An exhaust spigot on a cabinet roof has a butterfly blade on a 12 mm spindle. This part turns the spindle by hand and holds the setting.

Requirements, measured from the spindle's axis:
- It lies flat on the outer face of the spindle's PP bearing. The PP spindle stands 8 mm out of that face and is to be joined to the part for good.
- An M6 thumb screw goes into the bearing 28 mm straight below the axis and must clamp the part at any setting.
- The blade turns by 75° from fully open, anticlockwise as seen from outside, and no further, so that the exhaust is never shut off.
- The blade stands upright when open; the operator must read its position from outside.
- The roof is 50 mm below the axis.
- Acid fumes, hand force only; 20 a year.

The lever is joined to a PP spindle, so it is PP too and can be welded. It is routed from 8 mm sheet, which brings its outer face flush with the spindle's end for the weld. The spindle hole is 12.2 mm. With a sharp outer edge the flush seam would have no groove for the welding rod, and a bead would hold by the surface only. That edge therefore has a chamfer of 3 mm at 45°, which the weld fills.

A disc of 38 mm radius carries a curved slot, 6.5 mm wide, on the 28 mm radius of the clamp screw. The slot's end centres are 75° apart, so the slot itself is the stop and no separate pin is needed. Outside the slot 6.75 mm of rim remain, and the disc clears the roof by 12 mm.

The handle is 16 mm wide and reaches 70 mm from the axis. It points the way the blade lies, so upright means open. Radii of 5 mm ease the corners where it leaves the disc.

CAD program (FreeCAD, mm):

```python
"""Throttle lever. Its handle lies as the blade does; the thumb screw clamps it through the slot."""

import math

import FreeCAD as App
import Part
from FreeCAD import Vector

UP = Vector(0, 0, 1)

THROTTLE_SPINDLE = 12
THROTTLE_SWING = 75
THROTTLE_CLAMP = 28
PANE = 8


def arc(centre, radius, start, end):
    return Part.makeCircle(radius, centre, UP, start, end)


# Outline: disc and handle, with fillets where they meet; blade_end is the centre of the handle's round tip
disc_radius = THROTTLE_CLAMP + 10
half_width = 16 / 2
blade_end = 70 - half_width
fillet = 5

fillet_x = half_width + fillet
fillet_y = math.sqrt((disc_radius + fillet) ** 2 - fillet_x ** 2)
angle = math.degrees(math.atan2(fillet_y, fillet_x))

outline = Part.Wire([
    arc(Vector(0, 0, 0), disc_radius, 180 - angle, 360 + angle),
    arc(Vector(fillet_x, fillet_y, 0), fillet, 180, 180 + angle),
    Part.makeLine(Vector(half_width, fillet_y, 0), Vector(half_width, blade_end, 0)),
    arc(Vector(0, blade_end, 0), half_width, 0, 180),
    Part.makeLine(Vector(-half_width, blade_end, 0), Vector(-half_width, fillet_y, 0)),
    arc(Vector(-fillet_x, fillet_y, 0), fillet, -angle, 0),
])
lever = Part.Face(outline).extrude(UP * PANE)

# Clamp slot, swung clockwise from -y
slot_radius = 6.5 / 2
slot_end = 270
slot_start = slot_end - THROTTLE_SWING
start_point = Vector(
    THROTTLE_CLAMP * math.cos(math.radians(slot_start)),
    THROTTLE_CLAMP * math.sin(math.radians(slot_start)),
    0,
)
end_point = Vector(0, -THROTTLE_CLAMP, 0)

middle = Part.Wire([
    arc(Vector(0, 0, 0), THROTTLE_CLAMP + slot_radius, slot_start, slot_end),
    arc(end_point, slot_radius, slot_end, slot_end + 180),
    arc(Vector(0, 0, 0), THROTTLE_CLAMP - slot_radius, slot_start, slot_end),
    arc(start_point, slot_radius, slot_start - 180, slot_start),
])
slot = Part.Face(middle).extrude(UP * PANE)

# Spindle hole, with a chamfer at its outer edge that the weld fills
hole_radius = (THROTTLE_SPINDLE + 0.2) / 2
chamfer = 3
spindle_hole = Part.makeCylinder(hole_radius, PANE)
weld_groove = Part.makeCone(hole_radius, hole_radius + chamfer, chamfer, Vector(0, 0, PANE - chamfer))

result = lever.cut(slot).cut(spindle_hole).cut(weld_groove)
Part.show(result)
```
